- Last intermediate gear of a small servo: takes 0.14 N m at stall and turns the output wheel against 0.40 N m.
- Runs freely on a fixed 1.5 mm steel pin. Datum: its resting face, z = 0, which stands on a nylon gear that turns on the same pin, 14 times as fast. A fixed face above, of glass-filled nylon, stands at z 7.65.
- Driven by an acetal pinion: 9 teeth, module 0.45, 25 deg, shifted +0.25 module, z 3.5 to 7.5, axis 8.4 mm away. Reduction 3.1. Below z 3.5 that gear is a 9.5 mm drum.
- Drives an acetal wheel: 31 teeth, module 0.5, 25 deg, shifted -0.09 module, z 0 to 4.6, axis 10.4 mm away on the other side.
- That wheel's shaft is 7 mm thick and continues upward past this gear.
- About 180 rpm running; greased, damp, up to 50 °C.
- Quantity: 100,000 a year.

The driven wheel and its shaft decide the shape. This gear's own wheel must pass above the output teeth and beside the 7 mm shaft. With 28 teeth of module 0.45 it is 13.4 mm across, which leaves 0.19 mm to the shaft. It starts at z 4.9, 0.3 mm above the output teeth.

Below it, a 10-tooth pinion of module 0.5 fills the whole 4.9 mm. It carries 400 / 7.75 = 52 N, the highest tooth load on this gear. I therefore shift its teeth outward by 0.4 module to thicken their roots.

Unfilled nylon is tough at the root, and both rings of teeth run against acetal. Only the two end faces rub on nylon, greased and under little more than the gear's own weight. Moulding makes the two rings and the 1.53 mm bore together.

The wheel's teeth are 2.6 mm wide, but a 0.9 mm recess in its top thins the web to 1.7 mm, so there is less plastic to sink. Three gates lie in wells on the hub's top, below the face that may rub.

CAD program (FreeCAD, mm):

```python
"""Third gear."""

import FreeCAD as App
import Part
from FreeCAD import Vector
from math import acos, cos, degrees, pi, radians, sin, tan

ROOT_R = 0.3
OUTPUT_CENTRES, PIN_CENTRES = 10.4, 8.4


class Stage:
    def __init__(self, module, pinion, wheel, angle, shift, addendum, thinning, backlash, centres):
        self.module, self.pinion, self.wheel = module, pinion, wheel
        self.angle, self.shift, self.addendum = angle, shift, addendum
        self.thinning, self.backlash, self.centres = thinning, backlash, centres


STAGE_3 = Stage(0.45, 9, 28, 25, 0.25, 0.9, 0.03, 0.14, PIN_CENTRES)  # tooth roots at stall: 50 MPa in the acetal pinion, 43 in the nylon wheel
STAGE_4 = Stage(0.5, 10, 31, 25, 0.4, 0.9, 0.03, 0.1, OUTPUT_CENTRES)  # tooth roots at stall: 45 MPa in the nylon pinion, 49 in the acetal wheel
PIN_LEAD_IN = 0.2
GEAR_BORE_D = 1.53
GATE_WELL_D, GATE_WELL_H = 1.5, 0.3  # a well round each pin gate keeps its pip below the face
THIRD_GATE_R = 2.2
FIRST_Z = 0.3
FIRST_H = 3.5
THIRD_Z, THIRD_FACE, THIRD_RECESS = FIRST_Z + FIRST_H, 2.6, (3.2, 4.5, 0.9)  # recess: radii and depth
TRAIN_TOP = 11.3


def polar(radius, angle, z=0):
    return Vector(radius * cos(radians(angle)), radius * sin(radians(angle)), z)


def edges_at(shape, z):
    return [e for e in shape.Edges if abs(e.BoundBox.ZMin - z) < 0.001 and abs(e.BoundBox.ZMax - z) < 0.001]


def involute(angle):
    return tan(angle) - angle


def gear_plan(stage, teeth, shift, addendum, thinning, tooth_at):
    """Involute spur teeth with round roots; one tooth points at the given angle."""
    alpha, pitch = radians(stage.angle), stage.module * teeth / 2
    base, tip, root = pitch * cos(alpha), pitch + stage.module * (addendum + shift), pitch - stage.module * (1.25 - shift)
    foot = root + 0.25 * stage.module
    start = max(base, foot)

    def half(r):
        return degrees((pi / 2 + 2 * shift * tan(alpha) - thinning) / teeth + involute(alpha) - involute(acos(min(base / r, 1))))

    middle, step = (start + tip) / 2, 360 / teeth
    edges = []
    for k in range(teeth):
        at = tooth_at + k * step
        if start > foot:
            edges.append(Part.LineSegment(polar(foot, at - half(start)), polar(start, at - half(start))).toShape())
        edges.append(Part.Arc(*[polar(r, at - half(r)) for r in (start, middle, tip)]).toShape())
        edges.append(Part.LineSegment(polar(tip, at - half(tip)), polar(tip, at + half(tip))).toShape())
        edges.append(Part.Arc(*[polar(r, at + half(r)) for r in (tip, middle, start)]).toShape())
        if start > foot:
            edges.append(Part.LineSegment(polar(start, at + half(start)), polar(foot, at + half(start))).toShape())
        edges.append(Part.Arc(polar(foot, at + half(start)), polar(root, at + step / 2), polar(foot, at + step - half(start))).toShape())
    return Part.Face(Part.Wire(edges))


def pinion_plan(stage, toward):
    return gear_plan(stage, stage.pinion, stage.shift, stage.addendum, stage.thinning, toward)


def wheel_plan(stage, toward):
    """The wheel takes the shift that the centre distance leaves over."""
    alpha, teeth = radians(stage.angle), stage.pinion + stage.wheel
    working = acos(stage.module * teeth / 2 * cos(alpha) / stage.centres)
    both = teeth * (involute(working) - involute(alpha)) / (2 * tan(alpha))
    return gear_plan(stage, stage.wheel, both - stage.shift, 1, stage.backlash - stage.thinning, toward + 180 / stage.wheel)


def gate_wells(radius, face, way):
    """Three wells in a ring, sunk from the face at that height; to be subtracted."""
    return [
        Part.makeCone(GATE_WELL_D / 2, (GATE_WELL_D - GATE_WELL_H) / 2, GATE_WELL_H, polar(radius, angle, face), Vector(0, 0, way))
        for angle in (0, 120, 240)
    ]


def pin_bore(z0, z1):
    """A gear's running bore, chamfered where the pin enters from below."""
    r = GEAR_BORE_D / 2
    mouth = Part.makeCone(r + PIN_LEAD_IN, r, PIN_LEAD_IN, Vector(0, 0, z0))
    return mouth.fuse(Part.makeCylinder(r, z1 - z0 - PIN_LEAD_IN, Vector(0, 0, z0 + PIN_LEAD_IN)))


height = TRAIN_TOP - THIRD_Z
inner, outer, depth = THIRD_RECESS

pinion = pinion_plan(STAGE_4, 180).extrude(Vector(0, 0, height - THIRD_FACE))
wheel = wheel_plan(STAGE_3, 0).extrude(Vector(0, 0, THIRD_FACE))
wheel.translate(Vector(0, 0, height - THIRD_FACE))
gear = pinion.fuse(wheel).removeSplitter()

floor = Vector(0, 0, height - depth)
recess = Part.makeCylinder(outer, depth, floor).cut(Part.makeCylinder(inner, depth, floor))
gear = gear.cut(recess)
gear = gear.makeFillet(ROOT_R, edges_at(gear, height - depth))

gear = gear.cut(pin_bore(0, height))
for well in gate_wells(THIRD_GATE_R, height, -1):
    gear = gear.cut(well)

result = gear
Part.show(result)
```
